An outdoor steel cabinet has two doors under a flat roof. This part spans the opening's top: it stops the doors, holds a latch rod and leads rainwater away.

Depths run back from the doors' outer face, heights down from the roof's underside, widths from the middle.

- Side walls: inner faces at ±454.5 mm. They start 23 mm deep, where they turn inward as front flanges. Behind this part these are flat from ±443.25 to ±452 mm, and their top ends are 5.5 mm down.
- Door skins: inner faces 2 mm deep.
- Door top returns: 19.5 to 21.5 mm down, 19 mm deep; they drip from their rear edge. A 40 mm land on each, at ±63 mm, must stop at 20.5 mm deep.
- Latch rod: at +63 mm, front face 23.6 mm deep, but the top 16 mm slopes back at 20°. Its tip rises to 8.5 mm down and withdraws to 38 mm. Catch at least 20 mm of it; it pulls forward with 100 N.
- Doors' meeting flanges: top ends 36 mm down; stay above them.
- Water must reach side channels that begin at ±439.5 mm.
- 400 a year.

One folded strip can be door stop, strike and gutter. It is 2.5 mm galvanised DX51D, laser cut, bent and powder coated with the welded shell.

The upright web lies 20.5 to 23 mm deep. Its front stops the door lands and its back leaves the rod 0.6 mm of play. It ends 34.5 mm down, so it catches 26 mm of rod, 10 mm of that below the slope, and clears the meeting flanges by 1.5 mm.

The lower edge turns forward and up into a gutter 15 mm wide and 7.5 mm deep, under the doors' drip edge. At 904 mm long, it runs 12.5 mm past the start of each side channel, where its open ends spill the water. The web laps each wall's front flange by 8.75 mm and is welded to it by a seam up each end, which must not close the gutter.

The top edge turns back as a flange for spot welds to the roof. The rod's 100 N, about 30 mm below the roof, gives 3 N m; if only 60 mm of web works, that is 48 MPa.

The gutter's front is bent first on a narrow die, then the Z.

The model, in FreeCAD:

```python
"""Header. The upper strike, and a gutter that catches what runs off the doors' top returns.

y runs back from the doors' outer face, z up from the gutter's underside, which is 34.5 below the roof's underside.
HEIGHT and HEADER_LIP are measured up from the doors' lower edge.
"""

import FreeCAD as App
import Part
from FreeCAD import Vector

BODY_T = 2.5  # 12 gauge in the nearest stock sheet
HEIGHT = 914
STRIKE = 23  # front of the side walls' flanges and back of the web, behind which the rod catches
GUTTER_EDGE = 3
HEADER_LIP, HEADER_DAM = 877, 10  # underside of the gutter over the opening, and its upturned front
HEADER_FLANGE, HEADER_W = 50, 904


def fillet_bends(shape, corners, radius):
    """Round the edges along x that pass through the (y, z) corners."""
    middles = [Vector(0, y, z) for y, z in corners]
    edges = [e for e in shape.Edges if any(e.CenterOfMass.distanceToPoint(m) < 0.001 for m in middles)]
    return shape.makeFillet(radius, edges)


web, dam, height = STRIKE - BODY_T, GUTTER_EDGE + BODY_T, HEIGHT - BODY_T - HEADER_LIP
section = [
    (HEADER_FLANGE, height),
    (web, height),
    (web, BODY_T),
    (dam, BODY_T),
    (dam, HEADER_DAM),
    (GUTTER_EDGE, HEADER_DAM),
    (GUTTER_EDGE, 0),
    (STRIKE, 0),
    (STRIKE, height - BODY_T),
    (HEADER_FLANGE, height - BODY_T),
]
points = [Vector(-HEADER_W / 2, y, z) for y, z in section]
header = Part.Face(Part.makePolygon(points + points[:1])).extrude(Vector(HEADER_W, 0, 0))

# inside and outside of the three bends
header = fillet_bends(header, [(STRIKE, height - BODY_T), (web, BODY_T), (dam, BODY_T)], BODY_T)
header = fillet_bends(header, [(web, height), (STRIKE, 0), (GUTTER_EDGE, 0)], 2 * BODY_T)

result = header
Part.show(result)
```
